Two mirrors per UV light table, 1,000 a year, close the ends of its lamp trough, return 302 nm light to the middle and must lift out by hand when tubes are changed. Measured from the middle of the trough's floor, four 16 mm tubes pass through each mirror 20.5 mm up, at ±25 and ±75 mm, and are already in place when it goes in from above. The trough's 0.5 mm walls have their inner faces at ±100 mm and are 69 mm high, with a slot 1 mm wide and 20 mm deep in the top edge for the mirror; a flange of the lid lies 77 mm up.

Since the tubes are fitted first, the mirror has to pass over them. Four openings run up from its lower edge, 19 mm wide with round tops, and leave 1.5 mm beside and above each tube.

It is a flat piece of bright 0.5 mm aluminium, 211 x 69 mm, laser cut and left bare because a coat would absorb UV. Folded tabs and screws are not needed: two slots 1.5 mm wide and 49.5 mm high straddle the trough's walls, while the metal above them drops into the walls' own slots. The two sheets then hold each other upright, and the mirror stands on the trough's floor.

The lid keeps it there. Its flange allows 77 - 69 = 8 mm of lift, and 11.5 mm of the joint would still be engaged. With the lid off, the mirror pulls straight up without tools.

The slots leave 0.5 mm on either side of the trough's wall, so thin sheet that is slightly out of true still slides in.

The model, in build123d:

```python
"""Side reflector."""

from build123d import *

T, THIN, FOIL = 1.5, 1, 0.5
SHELL_Z = 65
RAIL_H = 28
SILL_Z = SHELL_Z + RAIL_H
SEAL_T = 6
DECK_SQUEEZE = 2
BASE_TOP = SILL_Z - SEAL_T + DECK_SQUEEZE
FOOT_H = 8
FLOOR = FOOT_H + T
GLASS_SIZE = (260, 210)
GLASS_T = 4
GLASS_LAP = 5
GLASS_JOINT = 1.5
TAPE_T = 4
WINDOW, REBATE = ([s + 2 * w for s in GLASS_SIZE] for w in (-GLASS_LAP, GLASS_JOINT))
LEDGE_Z = BASE_TOP - GLASS_T - TAPE_T - THIN
TUBE_D = 16
TUBE_Z = 21
TUBE_Y = (-75, -25, 25, 75)
TROUGH_W = WINDOW[1] + 2 * FOIL
TROUGH_H = LEDGE_Z - FLOOR - 1
MIRROR_SLOT = 20

with BuildPart() as p:
    with BuildSketch():
        Rectangle(TROUGH_W + 10, TROUGH_H - FOIL, align=(Align.CENTER, Align.MIN))
        with Locations(*[(y, 0) for y in TUBE_Y]):
            SlotCenterToCenter(2 * (TUBE_Z - FOIL), TUBE_D + 3, rotation=90, mode=Mode.SUBTRACT)
        with GridLocations(TROUGH_W - FOIL, 1, 2, 1):
            Rectangle(3 * FOIL, 2 * (TROUGH_H - MIRROR_SLOT), mode=Mode.SUBTRACT)
    extrude(amount=FOIL)

result = p.part
```
